- Joins the right-hand hollow upright of a shelf frame to a flat deck. The upright leans back 15 degrees.
- Datum: deck top, z = 0; x from the vehicle's mid-plane, y rearward from the wheel axle.
- Deck: 6.6 mm holes at x 228, y -156, -120, -99 and -78, with M6 screws from below.
- Upright: chamber from x 218 to 238, 46 mm deep, with 1 mm radii in its rear corners. Its screw line meets its lower end at y -122, z 121; the chamber reaches 25.5 mm ahead of that line and 20.5 mm behind.
- Four M6 screws pass through its inner wall, 13, 33, 53 and 73 mm up from that end.
- Load: 220 N down at y 0, and a 50 N push backward at z 1,047.
- 3,000 a year.

The foot has to turn a 15 degree lean into a level sole and carry threads in two directions. Die casting in A380 gives that in one piece, and 3,000 a year justify the die.

A stem 19.5 mm wide and 40 mm deep slides 88 mm into the chamber. The screws draw it against the inner wall, where bosses give each M6 thread 12 mm. A sharp rear edge on the stem would run into the 1 mm radius in the chamber's corner, which would hold it 0.13 mm off that wall. So that edge has a 1 mm chamfer as far as it enters the chamber, cast by the die half that forms the stem's inner face.

The die opens sideways. Pockets from the outer side leave a 4 mm web with 3.5 mm ribs round the edge. One cross rib lies level with the upright's lower end. The stem is loaded most just above the heel: 220 N x 145 mm plus 50 N x 1,013 mm is 83 N·m. The section modulus there is about 2,900 mm³, so the stress is about 29 MPa.

The sole is 6 mm thick and about 111 mm long, with a heel that runs back towards the load. It is cast with 0.5 mm of stock and milled, since it sets the upright's angle.

The part in build123d (millimetres):

```python
"""Upright foot right. Here z = 0 is the floor, and the deck's top, the brief's datum, lies at z = 193; x and y are the brief's."""

import math
from functools import cache
from build123d import *

def sin(degrees):
    return math.sin(math.radians(degrees))


def cos(degrees):
    return math.cos(math.radians(degrees))


def tan(degrees):
    return math.tan(math.radians(degrees))


LEAN = 15
LOOP_Y = -235
LOOP = Plane((0, LOOP_Y, 0), (1, 0, 0), (0, -cos(LEAN), sin(LEAN)))
LOOP_IN = 213
LOW_SEAM = 332
HOOP = dict(t=10, deep=20, n=-28, v=1267, r=62, grip=90)  # only n is used here: the upright's screw line lies 28 behind its front face


def cone(d, height, at, way, draft=1.0):
    """A boss or core pin, d across at its tip, that grows from there along way."""
    return Solid.make_cone(d / 2, d / 2 + height * tan(draft), height, Plane(at, z_dir=way))


def rounded(points, z=0):
    """A closed outline through (x, y) or (x, y, corner radius)."""
    corners = []
    for before, here, after in zip(points[-1:] + points[:-1], points, points[1:] + points[:1]):
        p = Vector(*here[:2], z)
        a, b = ((Vector(*q[:2], z) - p).normalized() for q in (before, after))
        r, half = (here[2] if len(here) > 2 else 0), a.get_angle(b) / 2
        corners.append([p + a * r / tan(half), p + (a + b).normalized() * (r / sin(half) - r), p + b * r / tan(half)] if r else [p])
    edges = []
    for here, after in zip(corners, corners[1:] + corners[:1]):
        if len(here) > 1:
            edges.append(Edge.make_three_point_arc(*here))
        if (after[0] - here[-1]).length > 1e-6:
            edges.append(Edge.make_line(here[-1], after[0]))
    return Wire(edges)


UPRIGHT = dict(inner=5, wall=2.5, chamber=20, box_n=-51)  # section
CHAMBER_X = LOOP_IN + UPRIGHT["inner"]
FOOT_SCREWS = [(LOW_SEAM + v, HOOP["n"]) for v in (13, 33, 53, 73)]
DECK_Z = 193
FOOT = dict(t=19.5, web=4, rib=3.5, sole=6, boss=12, front=-8, back=-48, top=LOW_SEAM + 88, heel=-64, high=29, heel_high=15, draft=1, stock=0.5, chamfer=1)
FOOT_X, FOOT_HOLES = 228, (-156, -120, -99, -78)
FOOT_CLAMP = (-146, 218)  # y and z of a cored hole in the stem's web, above the front of the sole, by which the mill holds the foot


@cache
def foot_blank():
    """The right foot as cast, and its cored screw holes; the die opens along x, and stock lies under the sole."""
    f = FOOT
    on_loop = lambda v, n, *r: (*tuple(LOOP.from_local_coords((0, v, n)))[1:], *r)
    at_height = lambda z, n, *r: on_loop((z - n * sin(LEAN)) / cos(LEAN), n, *r)
    low, high = DECK_Z - f["stock"] - f["t"] * tan(f["draft"]), DECK_Z + f["high"]
    floor, roof = DECK_Z + f["sole"], high - f["rib"]
    outline = [at_height(low, f["front"], 2), (f["heel"], low, 2), (f["heel"], DECK_Z + f["heel_high"], 5), at_height(high, f["back"], 3), on_loop(f["top"], f["back"], 6), on_loop(f["top"], f["front"], 6)]
    front, back = f["front"] - f["rib"], f["back"] + f["rib"]
    pockets = [[at_height(floor, front, 3), at_height(floor, back, 3), on_loop(275, back, 3), on_loop(275, front, 3)]]
    pockets += [[at_height(floor, f["back"], 3), (f["heel"] - 3, floor, 2), (f["heel"] - 3, DECK_Z + f["heel_high"] - 3, 2), at_height(roof, f["back"], 3)]]
    pockets += [[on_loop(a, front, 3), on_loop(a, back, 3), on_loop(b, back, 3), on_loop(b, front, 3)] for a, b in ((279, LOW_SEAM - 2), (LOW_SEAM + 2, f["top"] - 4))]
    body = extrude(Face(Plane.YZ.offset(CHAMBER_X) * rounded(outline)), f["t"], dir=(1, 0, 0), taper=f["draft"])
    screws = [(CHAMBER_X, *on_loop(v, n)) for v, n in FOOT_SCREWS]
    bosses = [cone(12, f["boss"], (x + f["boss"], y, z), (-1, 0, 0), 2) for x, y, z in screws]
    pins = [cone(3.6, f["boss"] + 2, (x - 1, y, z), (1, 0, 0), 2.8) for x, y, z in [*screws, (CHAMBER_X, *FOOT_CLAMP)]]
    rooms = [extrude(Face(Plane.YZ.offset(CHAMBER_X + f["t"] + 0.5) * rounded(p[::-1])), f["t"] + 0.5 - f["web"], dir=(-1, 0, 0), taper=2) for p in pockets]
    rooms = [r.fillet(1, r.edges().group_by(Axis.X)[0]) for r in (r.cut(*bosses) for r in rooms)]
    # The stem's rear edge clears the radius in the chamber's corner; the chamfer's lower end slopes, so that it leaves the die.
    edge = [LOOP.from_local_coords((CHAMBER_X + a, LOW_SEAM - 2 + a, f["back"] + b)) for a, b in ((-1, -1), (f["chamfer"] + 1, -1), (-1, f["chamfer"] + 1))]
    chamfer = Solid.extrude(Face(Wire.make_polygon(edge)), LOOP.y_dir * (f["top"] - LOW_SEAM + 2))
    return body.cut(*rooms).cut(*pins, chamfer), screws


@cache
def make_upright_foot_right():
    casting, screws = foot_blank()
    with BuildPart() as foot:
        add(casting)
        split(bisect_by=Plane.XY.offset(DECK_Z))
        with Locations(*[Plane(p, z_dir=(-1, 0, 0)) for p in screws]):
            Hole(3, FOOT["boss"] + 1)
        with Locations(*[Plane((FOOT_X, y, DECK_Z), z_dir=(0, 0, -1)) for y in FOOT_HOLES]):
            Hole(3, FOOT["sole"] + 2)
    return foot.part


result = make_upright_foot_right()
```
